A vertical ball screw stands in a greased thrust bearing, set in a robot's deck. The bearing is open below and needs closing. Measure from the deck's underside, on the screw's axis.

- The deck is bored 75 mm, with six M6 threads on a 96 mm circle.
- The screw's end reaches 10 mm below the deck. A locknut 58 mm across turns with it, down to 9 mm.
- Nothing may touch these turning parts.
- Grease must stay in, and fresh grease must be pressed in from below through an M6 nipple.
- It comes off whenever the upper bearing is pressed on, because a jack then supports the screw's foot.
- It carries no load from the screw. 300 a year.

Nothing loads this part, so mild steel is enough, and its round shape suits turning from 120 mm bar.

A cup 64 mm wide and 12 mm deep below the deck takes the turning end: 3 mm free round the locknut and 2 mm under the screw. A short spigot, 74.8 mm in diameter and 3 mm high, centres the cover in the 75 mm bore and slides out easily. The flange is 116 mm across and 10 thick, with the six screw heads sunk into it.

The cup's floor is 8 mm thick and stands proud of the flange, which gives the nipple a full thread. The threaded hole goes right through on the axis, so grease enters under the screw and works up into the bearing.

The model, in CadQuery:

```python
"""Thrust cover. The deck's underside lies on z = 0, the screw's axis is z, and +z points down, away from the deck."""

import cadquery as cq

CLEAR = {3: 3.4, 4: 4.5, 5: 5.5, 6: 6.6, 8: 9, 10: 11, 12: 13.5, 16: 17.5, 20: 22}
SINK = {6: 11, 8: 15, 10: 18, 12: 20, 16: 26}
FLOAT = 1  # added to the deck's bore, so that the bearing can find its own centre before its screws are tightened
THRUST_BORE = 74
CAP_D = 116
CAP_THICK = 10
CAP_R = 48
CAP_SCREWS = 6

CAP_OUTSIDE = [(CAP_D / 2 - 0.5, 0), (CAP_D / 2, 0.5), (CAP_D / 2, CAP_THICK - 1.5), (CAP_D / 2 - 1.5, CAP_THICK)]
THRUST_COVER_HIGH, THRUST_SPIGOT_R = 20, (THRUST_BORE + FLOAT) / 2 - 0.1
# The half section (r, z), to be revolved about z.
THRUST_COVER_SECTION = [(0, 12), (32, 12), (32, -3), (THRUST_SPIGOT_R - 0.6, -3), (THRUST_SPIGOT_R, -2.4), (THRUST_SPIGOT_R, 0), *CAP_OUTSIDE, (39, CAP_THICK), (39, THRUST_COVER_HIGH - 2),
                        (37, THRUST_COVER_HIGH), (0, THRUST_COVER_HIGH)]

cover = (
    cq.Workplane("XZ")
    .polyline(THRUST_COVER_SECTION)
    .close()
    .revolve(360, (0, 0), (0, 1))
    .faces(">Z")
    .workplane(offset=CAP_THICK - THRUST_COVER_HIGH, origin=(0, 0, 0))
    .polarArray(CAP_R, 30, 360, CAP_SCREWS)
    .cboreHole(CLEAR[6], SINK[6], 6.2)
    .faces(">Z")
    .workplane(origin=(0, 0, 0))
    .hole(6, 8)
)

result = cover
```
